To strip 6 mm of jacket, a technician pushes flat cable by hand into a notch between a tool's handles until its end meets this stop. All sizes run from the axis of a 6 mm headed pin and from the rear face of the rear cover, where the pin's 8.6 mm head leaves room for 1 mm of material: the stripping edges lie 14.1 mm forward, the rear cover's notch is 4 mm wide with its root 5.2 mm from the axis, and the cable rests at 7.7 mm or, for a longer strip, must pass freely beyond 10 mm. A spring coil reaches 4.6 mm from the axis inside the head, a cutter sweeps to within 7.35 mm of it between 2.1 and 2.9 mm forward, and 50,000 stops are needed a year.

The stop hangs under the pin's head, so it needs no fastener of its own. It is blanked and bent from 1 mm DC01.

An eye of 4.8 mm radius, with a 6.2 mm hole, lies on the cover's rear face. From it a strip 3.6 mm wide turns forward through the 4 mm notch, whose sides keep it from turning.

The upright stands 5.9 to 6.9 mm from the axis. That clears the spring coil by 1.3 mm and the cutter by 0.45 mm.

The strip then bends outward into a shelf whose front face is 8.1 mm forward of the cover's rear face, and 14.1 - 8.1 = 6.0 mm gives the strip length. The shelf ends at 9.8 mm: it catches 2.1 mm of a cable at the root and lets one further out pass.

The part in CadQuery (millimetres):

```python
"""Cord stop. It hangs on the centre pin and reaches into the notch's root, where its shelf gauges the short strip.
Here z runs forward from the eye's rear face, 1 mm behind the rear face of the rear cover."""

import cadquery as cq

SHORT_STRIP, LONG_STRIP = 6, 12  # jacket taken off at the notch's root for 4P and 6P plugs, and further out for 8P
FRAME_T = 13
COVER_T = 2
PLAY = 0.1
CENTRE_D = 6
STACK = FRAME_T + 2 * COVER_T
STOP_X = 6.4
STOP_END = 9.8
STOP_T = 1
STOP_W = 3.6
STOP_BEND = 0.5
STOP_EYE_R = 4.8
CUTTER_T = 0.8
LEVER_W = LONG_STRIP - CUTTER_T
SHELF_Z = (STACK + LEVER_W + STOP_T) / 2 - SHORT_STRIP

INNER_X, OUTER_X = STOP_X - STOP_T / 2, STOP_X + STOP_T / 2
SHELF_BOTTOM, SHELF_TOP = SHELF_Z - STOP_T / 2, SHELF_Z + STOP_T / 2
OUTER_BEND = STOP_BEND + STOP_T

eye = (
    cq.Workplane("XY")
    .circle(STOP_EYE_R)
    .extrude(STOP_T)
    .union(cq.Workplane("XY").box(INNER_X - STOP_BEND, STOP_W, STOP_T, centered=(False, True, False)))
    .edges("|Z")
    .edges("<X")
    .fillet(0.8)
)

# Section of a strip that is bent along its middle line.
strip = (
    cq.Workplane("XZ")
    .moveTo(0, 0)
    .lineTo(OUTER_X - OUTER_BEND, 0)
    .tangentArcPoint((OUTER_BEND, OUTER_BEND))
    .lineTo(OUTER_X, SHELF_BOTTOM - STOP_BEND)
    .tangentArcPoint((STOP_BEND, STOP_BEND))
    .lineTo(STOP_END, SHELF_BOTTOM)
    .lineTo(STOP_END, SHELF_TOP)
    .lineTo(INNER_X + OUTER_BEND, SHELF_TOP)
    .tangentArcPoint((-OUTER_BEND, -OUTER_BEND))
    .lineTo(INNER_X, STOP_T + STOP_BEND)
    .tangentArcPoint((-STOP_BEND, -STOP_BEND))
    .lineTo(0, STOP_T)
    .close()
    .extrude(STOP_W / 2, both=True)
)

stop = eye.union(strip).cut(cq.Workplane("XY").circle(CENTRE_D / 2 + PLAY).extrude(STOP_T))

result = stop
```
